Strain-gauge wires leave a round guard sleeve and need a protected way to a bracket.

Everything is measured from the sleeve's axis. The sleeve is 39 mm outside with a 1.2 mm wall, thinned from inside to 0.85 mm where it has an 8.7 mm cross hole. Inside it is a 30 mm sensing tube that nothing may touch. The bracket's face is 58 mm from the axis, square to the wires' path. It is 20 mm wide with a 6.2 mm hole in the middle, and two M4 screws come through it 6.6 mm to either side and reach 9 mm past the face.

A flange that twists under load lies 16.5 mm behind the path's centre line; keep well clear of it. The lead already has its plug on, 5 x 2.8 mm. The part must also stop the sleeve from turning, and the joint at the sleeve gets silicone sealant against oil mist. Loads are negligible. 200 a year.

With almost no load, this can be a simple bar with a hole through it: 6061 flat bar 20 x 15, sawn, milled to 13 mm thick and at both ends, drilled, tapped and painted.

- **Hole:** 6.2 mm, because the plug measures 5.7 mm corner to corner. Its mouth at the sleeve is countersunk, so the wires do not bend over a sharp edge.
- **Nose:** 8.5 mm round and 1.5 mm long. It enters the sleeve's 8.7 mm hole and keeps the sleeve from turning. It ends 18.1 mm from the axis, 3.1 mm clear of the sensing tube.
- **Body:** 38.4 mm long, which leaves 0.1 mm to the sleeve for sealant, so that the body does not press on it. The screws draw the body the other way, onto the bracket. At 13 mm thick it stays 10 mm from the twisting flange; at 20 mm wide it matches the bracket.
- **Threads:** two M4, 11 mm deep, so the screws do not bottom.

The part in CadQuery (millimetres):

```python
"""Lead duct. Its nose enters the guard and keeps it from turning.

z = 0 is the body's end at the sleeve, 19.6 mm from the sleeve's axis; z runs toward the bracket, and x along the sleeve.
"""

import cadquery as cq

LEAD_IN = 0.5
PITCH = {2.5: 0.45, 3: 0.5, 4: 0.7, 5: 0.8, 6: 1.0, 8: 1.25}


def pair(x, y):
    return [(x, y), (x, -y)]


GUARD_D = 39
BOX_Y = -101
NECK_W = 20
BRACKET_L = 43
DUCT_T = 13
DUCT_NOSE = (8.5, 1.5)
DUCT_L = -BOX_Y - BRACKET_L - GUARD_D / 2 - 0.1
LEAD_HOLE_D, NECK_SCREW_Y, DUCT_THREAD_L = 6.2, 6.6, 11  # the gauge lead passes with its plug on


def tap_drill(size):
    return round(size - PITCH[size] + 0.01, 1)


def drilled_depth(size, thread):
    return thread + 3 * PITCH[size]


def tapped_hole(places, size, thread):
    """A blind thread, with the core hole three pitches deeper."""
    return places.cboreHole(tap_drill(size), size, thread, drilled_depth(size, thread))


def countersink(mouth):
    """The lead-in at the mouth of a hole."""
    return mouth.chamfer(LEAD_IN)


duct = (
    cq.Workplane("XY")
    .box(DUCT_T, NECK_W, DUCT_L, centered=(True, True, False))
    .faces("<Z").workplane()
    .circle(DUCT_NOSE[0] / 2).extrude(DUCT_NOSE[1])
    .faces("<Z").workplane()
    .hole(LEAD_HOLE_D)
)
duct = countersink(duct.faces("<Z").edges(cq.selectors.RadiusNthSelector(0)))
duct = tapped_hole(
    duct.faces(">Z").workplane(origin=(0, 0, DUCT_L)).pushPoints(pair(0, NECK_SCREW_Y)),
    4,
    DUCT_THREAD_L,
)

result = duct
```
